Under a drone's nose hangs a camera gimbal of about 0.7 kg, and its fixed upper piece is to be designed, 60 a year. From its top face as datum: four rubber buffers, 8 mm across, stand on it at radius 29 with M3 threads 5 mm deep. The pan motor, 40 mm across and 22 mm high, hangs below on three M3 threads at radius 15, 6 mm deep; a cable comes up through its 7 mm bore. A turning bracket, 56 mm across, is screwed to the motor's lower end. The cable, 2 mm thick, runs out to the rear over this bracket and turns with it; its upper side lies 22.5 mm below the datum. The piece passes through a 78 mm opening in the drone's shell and sways a little on its buffers. Dust and spray blow past, and should be kept off the motor.

The piece holds a motor and shields it, and everything is round, so it is a cup turned from 6061 bar, open at the bottom, then drilled and painted.

It is 74 mm across, which leaves 2 mm all round in the shell's opening for the sway. Inside its 3 mm wall there are 68 mm, enough for the buffers' screw heads at radius 29 beside the motor.

The floor is 3 mm thick. M3 x 8 screws then enter the motor by 5 of its 6 mm, and M3 x 6 screws enter the buffers by 3 mm. A 10 mm hole in the middle clears the cable from the 7 mm bore.

The cup is 21 mm deep. It covers the motor's fixed part and ends 4 mm above the turning bracket and 1.5 mm above the cable, which must be taped down on the bracket, so it can't rub. That gap stays open: the cup sheds spray but isn't a seal. The lower rim is bevelled outside.

The part in CadQuery (millimetres):

```python
"""Gimbal base. Its axis is z, and its top face, the brief's datum, lies at z = -6."""

import cadquery as cq

NECK_D = 74
NECK_Z = (-27, -6)
NECK_FLOOR = 3
NECK_WALL = 3
NECK_BORE = 10
DAMPER_R = 29
PAN_MOTOR = (40, 22, 15)
CLEAR = {3: 3.4, 4: 4.5, 5: 5.5, 6: 6.6}

r, (low, top) = NECK_D / 2, NECK_Z

base = (
    cq.Workplane("XZ")
    .polyline([
        (NECK_BORE / 2, top),
        (NECK_BORE / 2, top - NECK_FLOOR),
        (r - NECK_WALL, top - NECK_FLOOR),
        (r - NECK_WALL, low),
        (r - NECK_WALL / 2, low),
        (r, low + NECK_WALL / 2),
        (r, top),
    ])
    .close()
    .revolve(360, (0, 0, 0), (0, 1, 0))
)

top_plane = cq.Workplane("XY", origin=(0, 0, top))
damper_holes = top_plane.polarArray(DAMPER_R, 45, 360, 4).circle(CLEAR[3] / 2).extrude(-NECK_FLOOR)
pan_holes = top_plane.polarArray(PAN_MOTOR[2], 270, 360, 3).circle(CLEAR[3] / 2).extrude(-NECK_FLOOR)

result = base.cut(damper_holes).cut(pan_holes)
```
